- Joins the arm of a light dispensing tool to a collaborative robot's wrist.
- Datum: the robot's flange face, 63 mm across, to ISO 9409-1-50-4-M6. It has four M6 threads at 45° on a 50 mm circle, a 31.5 mm pilot recess, and a 6 mm dowel hole on the same circle, on the side away from the tool.
- Arm: its end is 13.94 mm wide and 28 mm long, centred on the flange's axis, with its face 13.5 mm below the datum. It has two M4 threads, 11 mm deep and 14 mm apart along its length. The arm runs on downward.
- Crash: 50 N sideways, 153 mm below the arm's end and 85 mm off the flange's axis.
- The whole tool must stay under 1.5 kg.
- Indoors; 150 a year.

The plate must centre on the robot, keep the arm from twisting and weigh little. It is turned from 6061-T6, 63 mm across and 16 mm thick, with a 4 mm high pilot, then milled and drilled.

A slot 14 mm wide and 2.5 mm deep takes the arm's end. Its flanks carry the twist of 50 N × 85 mm = 4.3 N m, so the screws only clamp. The tilting moment, 50 × 153 = 7.7 N m, pries about the arm's edge, 7 mm from the screws: about 550 N for each M4, which is little.

The M4 heads sit in a 26 mm recess on the robot's side, below the mating face, with 8 mm of metal under them. The M6 heads are sunk 6 mm from below. Their counterbores clear the arm by 5 mm, so a key reaches them with the arm in place. The dowel hole goes right through, so the dowel can be driven out.

The part in OpenSCAD (millimetres):

```openscad
// Flange plate. z = 0 is its underside, 16 mm below the robot's flange face; z points to the robot, and the tool lies toward -y.

$fn = 192;
eps = 0.01;

EDGE = 0.3;  // broken edge
LEAD = 0.5;  // lead-in of pilots and seats
PILOT_PLAY = 0.03;  // comes off each spigot
DOWEL_PRESS = [[2, 0.02], [3, 0.02], [6, 0.03]];  // a dowel's hole is reamed so much under size
CLEAR = [[2, 2.4], [2.5, 2.9], [3, 3.4], [4, 4.5], [6, 6.6]];
COUNTERBORE = [[2, 4.2], [2.5, 5], [3, 6], [4, 7.5], [6, 11]];
BRACKET_SCREW = 4;
KEY_DEPTH = 2.5;
ARM_SCREW_SPACING = 14;
ARM_T = 14;
FLANGE_D = 63;
FLANGE_T = 16;
// ISO 9409-1-50-4-M6
FLANGE_PCD = 50;
FLANGE_PILOT = 31.5;
FLANGE_PILOT_L = 4;
FLANGE_PIN = 6;
FLANGE_SCREW = 6;
FLANGE_SCREWS = [45, 135, 225, 315];
FLANGE_RECESS_D = 26;
FLANGE_FLOOR = 10.5;
FLANGE_SCREW_SEAT = 6;

ARM_SCREWS = [-ARM_SCREW_SPACING / 2, ARM_SCREW_SPACING / 2];
FLANGE_TOP = FLANGE_T + FLANGE_PILOT_L;

module flange_skin() {
    r = FLANGE_D / 2;
    pilot_r = (FLANGE_PILOT - PILOT_PLAY) / 2;
    rotate_extrude()
        polygon([
            [0, 0],
            [r - LEAD, 0],
            [r, LEAD],
            [r, FLANGE_T - LEAD],
            [r - LEAD, FLANGE_T],
            [pilot_r, FLANGE_T],
            [pilot_r, FLANGE_TOP - LEAD],
            [pilot_r - LEAD, FLANGE_TOP],
            [0, FLANGE_TOP]
        ]);
}

module flange_bore() {
    r = FLANGE_RECESS_D / 2;
    rotate_extrude()
        polygon([
            [0, FLANGE_FLOOR],
            [r, FLANGE_FLOOR],
            [r, FLANGE_TOP - EDGE],
            [r + EDGE, FLANGE_TOP],
            [r + EDGE, FLANGE_TOP + eps],
            [0, FLANGE_TOP + eps]
        ]);
}

// A screw's hole through the flange, with its head's seat in the underside.
module flange_screw_hole() {
    translate([0, 0, -eps])
        cylinder(d = lookup(FLANGE_SCREW, COUNTERBORE), h = FLANGE_SCREW_SEAT + eps);
    translate([0, 0, -eps])
        cylinder(d = lookup(FLANGE_SCREW, CLEAR), h = FLANGE_T + 2 * eps);
}

difference() {
    flange_skin();
    flange_bore();

    // keyway for the arm
    cube([ARM_T, 2 * FLANGE_D, 2 * KEY_DEPTH], center = true);

    for (k = ARM_SCREWS)
        translate([0, k, -eps])
            cylinder(d = lookup(BRACKET_SCREW, CLEAR), h = FLANGE_FLOOR + 2 * eps);

    for (a = FLANGE_SCREWS)
        rotate([0, 0, a])
            translate([FLANGE_PCD / 2, 0, 0])
                flange_screw_hole();

    // dowel
    translate([0, FLANGE_PCD / 2, -eps])
        cylinder(d = FLANGE_PIN - lookup(FLANGE_PIN, DOWEL_PRESS), h = FLANGE_T + 2 * eps);
}
```
